In the shoulder drive of an exoskeleton, the outer ring of a crossed-roller bearing has to be held down without play, whatever the tolerances of the housing. The ring is 51 mm outside and 45.6 mm inside, and stands 0.15 mm proud of the ledge around it. Above the ledge the bore is 64 mm. The screwed-on housing presses down there with a flat annular end, between radii of 30.9 and 31.7 mm. The bearing's inner ring, 45.5 mm outside, turns with the arm and must stay free, and a fixed gear begins 2.5 mm above the bearing's face. Design the part that passes the housing's force to the bearing. It sits in grease; 200 are needed a year.

If the housing pressed straight on the bearing, the clamping force would hang on hundredths of a millimetre. I let a flat ring act as a spring: it rests on the bearing near its inner edge, and the housing bends its rim down 0.15 mm until it meets the ledge. The ledge then takes the rest of the screws' force.

In 301 spring steel, 2 mm thick, that gives roughly 900 N by my estimate, still to be measured. The ring tips by 0.15 / 6.5 = 0.023 rad, which stresses its inner edge to about 193,000 × 0.023 × 1 / 23.75 = 190 MPa, so it stays elastic.

The bore is 47.5 mm, 1 mm a side clear of the turning inner ring. The outside is 63.6 mm, which centres it loosely in the 64 mm bore. The thickness leaves 0.5 mm under the gear. It is a plain flat ring, so it is laser cut from sheet and tumbled.

The part in CadQuery (millimetres):

```python
"""Clamp ring."""

import cadquery as cq

SPIGOT_D = 64
ROLLER_LIP = 47.5
CLAMP_RING_T = 2

bore = ROLLER_LIP
d = SPIGOT_D - 0.4
height = CLAMP_RING_T

result = cq.Workplane("XY").circle(d / 2).circle(bore / 2).extrude(height)
```
